This part joins the left and right wheels of a rover's axle rigidly, so that one wheel with grip can take all the torque: 1.6 N m at one end.

Positions are along the axle from its centre.

- Two bearings, 12 x 21 x 5, with inner faces at ±14 mm.
- A crown wheel with a 12 mm bore seats at +10.5 mm and fills the space up to the bearing. Four M2.5 screws hold it, on an 11 mm radius.
- The pinion's teeth come to 14.3 mm from the axis.
- Shaft seals for 12 mm run from 22 to 25 mm on both sides.
- At each end an 8 mm ball on the drive shaft carries a hardened cross pin, 2 mm thick and 12 mm long, centred at ±32 mm. It slides 1 mm inward and 2.5 mm outward, and must pull out endways.
- Grease inside, sand outside. Two needed.

Everything here is concentric, so I turn it in one piece, 71 mm long. The cross pins slide under load, about 160 N on each slot wall at full torque, and would soon wear aluminium; I choose 42CrMo4, zinc plated.

An 8.2 mm bore runs right through and houses both balls. The remaining tube sees only 6 MPa in torsion. Each end has an open slot 2.2 mm wide, starting 30 mm from the centre. That leaves the pin its 1 mm inward, and lets the drive shaft pull straight out.

A flange 27 mm across and 4 mm thick backs the crown wheel and takes its screws; its 13.5 mm radius clears the pinion. On the other side a 14.5 mm shoulder stops the bearing.

The bearing seats are 12 mm, but the ends beyond them are 11.95 mm. The bearings slip freely over the ends and are pressed only over the last few millimetres.

CAD program (CadQuery, mm):

```python
"""Spool."""

import cadquery as cq

CASE_CAVITY_Y = 14
CROWN_WEB, CROWN_SCREW_R = (10.5, 13), 11
DIFF_D = 27
JOURNAL_END = 20
SHOULDER_D = 14.5
SPOOL_FLANGE = 4
SPOOL_END_D = 11.95
PIVOT_Y = 32
CUP_D = 12
CUP_BORE = 8.2
INNER_MOUTH = 3.5
CUP_SLOT = 2
SLIT_W = 2.2

CUP_END = PIVOT_Y + INNER_MOUTH
SPOOL = [
    (CUP_BORE / 2, -CUP_END),
    (SPOOL_END_D / 2, -CUP_END),
    (SPOOL_END_D / 2, -JOURNAL_END - 0.5),
    (CUP_D / 2, -JOURNAL_END),
    (CUP_D / 2, -CASE_CAVITY_Y),
    (SHOULDER_D / 2, -CASE_CAVITY_Y),
    (SHOULDER_D / 2, CROWN_WEB[0] - SPOOL_FLANGE),
    (DIFF_D / 2, CROWN_WEB[0] - SPOOL_FLANGE),
    (DIFF_D / 2, CROWN_WEB[0]),
    (CUP_D / 2, CROWN_WEB[0]),
    (CUP_D / 2, JOURNAL_END),
    (SPOOL_END_D / 2, JOURNAL_END + 0.5),
    (SPOOL_END_D / 2, CUP_END),
    (CUP_BORE / 2, CUP_END),
]  # the bearings slip over its ends, and are pressed on beyond


def make_spool():
    """A locked axle: a tube with a flange for the crown wheel, and the slots of an inner joint at each end."""
    tube = (
        cq.Workplane("XZ")
        .polyline(SPOOL)
        .close()
        .revolve(360, (0, 0), (0, 1))
        .faces("<Z or >Z")
        .edges()
        .chamfer(0.3)
    )
    slot_z = (PIVOT_Y - CUP_SLOT + CUP_END) / 2
    slots = (
        cq.Workplane("XZ")
        .pushPoints([(0, -slot_z), (0, slot_z)])
        .rect(2 * CUP_D, CUP_SLOT + INNER_MOUTH)
        .extrude(SLIT_W / 2, both=True)
    )
    screw_holes = (
        cq.Workplane("XY", origin=(0, 0, CROWN_WEB[0]))
        .polarArray(CROWN_SCREW_R, 45, 360, 4)
        .circle(2.5 / 2)
        .extrude(-SPOOL_FLANGE)
    )
    return tube.cut(slots).cut(screw_holes)


result = make_spool()
```
